A drive wheel of a delivery robot rides on a swing arm. This part holds the arm's pivot shaft, its damper and its upper stop on the left side. Distances in mm: x outward from the robot's middle, y rearward from the axle, z from the floor.
- Stands on a plate at z 38, with M6 screws at x 101, y −46, −20 and 30.
- Pivot: a flanged bush, 16 × 20, pressed in on the axis y −80, z 62.
- Damper head: y 50, z 198, centred at x 136, on a shoulder bolt 8 × 25 with M6 thread. It pushes up with 220 N. Its spring is 23 across and stands from z 111 to 165.
- Rubber buffer with M4 stud, hanging from z 133 at x 137, y −5.
- The axle's end and its nut, 21 across corners, reach in to x 114 at z 85, and move 7 down and 10 up.
- The motor cable needs a tie near y 50, z 160.
- The tyre begins at x 157. 2,000 a year.

Pivot, damper and buffer all lie beside the wheel, so one upright sheet can hold all three in line. I cut it from 5 mm steel and bend it twice: a foot inward, where the screws are reached from above, and a tab outward over the arm for the buffer.

The damper pushes 15 mm outside the sheet's middle: 220 N × 15 mm = 3.3 N·m. At the weakest place, between the two cable-tie holes and the edges, 30 mm of width is left, which gives about 26 MPa.

The shoulder bolt screws into a thread in the sheet. The bush's hole is reamed to 20 H7 after bending. An opening of 32 × 46 mm lets the axle nut ride up and down with about 2 mm to spare at the tightest point, and the cable passes there too.

The cable tie's strap, 1 to 1.3 mm thick, crosses the sheet's outer face. In line with the damper, at y 50, the spring is only 1 mm away, and the coil would rub on it. So the pair of tie holes sits 12 mm forward of that line, at y 32 and 44. There the spring stands about 3 mm off the sheet at the strap, and about 2 mm when the wheel is fully up and the damper leans forward.

Zinc plating protects the part against mop water.

CAD program (CadQuery, mm):

```python
"""Left pivot bracket."""

import cadquery as cq

SIDES = (-1, 1)
CLEAR = {3: 3.4, 4: 4.5, 5: 5.5, 6: 6.6, 8: 9}  # ISO 273 medium
PLATE_Z = 30
PLATE_T = 8
FLOOR_Z = PLATE_Z + PLATE_T
WHEEL_R = 85
AXLE_FLATS = 12
ARM_X = 136
PIVOT = (-80, 62)
DAMPER_HEAD = (50, 198)
CLAMP_T = 12
CHEEK_T, CHEEK_LUG, CHEEK_FEET = 5, 17, [(101, y) for y in (-46, -20, 30)]
SHOULDER = 25
BUSH_D = 20
CHEEK_X = ARM_X - SHOULDER / 2
WHEEL_TRAVEL = 10
BUFFER_H = 20
BUFFER_X = ARM_X + 1
TAB_Y, TAB_Z = -5, WHEEL_R + AXLE_FLATS / 2 + CLAMP_T + WHEEL_TRAVEL + BUFFER_H


def outline(corners):
    """A closed sketch through the corners, each rounded by its radius."""
    points = [c[:2] for c in corners]
    sketch = cq.Sketch().polygon(points + points[:1])
    for c in corners:
        if len(c) > 2:
            corner = cq.selectors.NearestToPointSelector((c[0], c[1], 0))
            sketch = sketch.reset().vertices(corner).fillet(c[2])
    return sketch.reset()


MOTOR_TIE = (DAMPER_HEAD[0] - 12, 160)  # y, z; forward of the damper's spring, which would rub on the strap


def make_right_pivot_bracket():
    """Carries the pivot shaft, the damper's head and the upper buffer."""
    inner, t = CHEEK_X - CHEEK_T, CHEEK_T
    (py, pz), (dy, dz) = PIVOT, DAMPER_HEAD
    low, toe, heel, knee = TAB_Z - 2 * t, py + CHEEK_LUG + t, 42, FLOOR_Z + 3 * t

    foot_section = [
        (91, FLOOR_Z), (CHEEK_X, FLOOR_Z, 2 * t), (CHEEK_X, knee),
        (inner, knee), (inner, FLOOR_Z + t, t), (91, FLOOR_Z + t),
    ]
    foot = (
        cq.Workplane("XZ", origin=(0, heel, 0))
        .placeSketch(outline(foot_section))
        .extrude(heel - toe)
        .copyWorkplane(cq.Workplane("XY", origin=(0, 0, FLOOR_Z)))
        .pushPoints(CHEEK_FEET)
        .circle(CLEAR[6] / 2)
        .cutBlind(t)
    )

    tab_section = [
        (CHEEK_X, low), (CHEEK_X, TAB_Z, t), (BUFFER_X + 11, TAB_Z),
        (BUFFER_X + 11, TAB_Z + t), (inner, TAB_Z + t, 2 * t), (inner, low),
    ]
    tab = (
        cq.Workplane("XZ", origin=(0, TAB_Y, 0))
        .placeSketch(outline(tab_section))
        .extrude(12, both=True)
        .copyWorkplane(cq.Workplane("XY", origin=(0, 0, TAB_Z)))
        .pushPoints([(BUFFER_X, TAB_Y)])
        .circle(2)
        .cutBlind(t)
    )

    lug = [(py - CHEEK_LUG, pz + 12, 15), (py - CHEEK_LUG, pz - CHEEK_LUG, 15), (py + CHEEK_LUG, pz - CHEEK_LUG, 5), (py + CHEEK_LUG, knee, 2)]
    web_corners = [(toe, knee), (heel, knee), (dy + 18, 84, 10), (dy + 18, dz + 14, 10), (dy - 20, dz + 14, 10), (22, low, 3), (-40, low, 20), *lug]
    window = (
        cq.Workplane("YZ", origin=(inner, 0, WHEEL_R + 2))
        .rect(32, 46)
        .extrude(t)
        .edges("|X")
        .fillet(14)
    )
    web = (
        cq.Workplane("YZ", origin=(inner, 0, 0))
        .placeSketch(outline(web_corners))
        .extrude(t)
        .cut(window)  # axle nut and motor cable
        .pushPoints([PIVOT])
        .circle(BUSH_D / 2)  # reamed H7
        .cutBlind(t)
        .pushPoints([DAMPER_HEAD])
        .circle(3)
        .cutBlind(t)
        .pushPoints([(MOTOR_TIE[0] + s * 6, MOTOR_TIE[1]) for s in SIDES])
        .circle(3.1)  # bridge for a cable tie
        .cutBlind(t)
    )
    return web.union(foot).union(tab)


result = make_right_pivot_bracket().mirror("YZ")
```
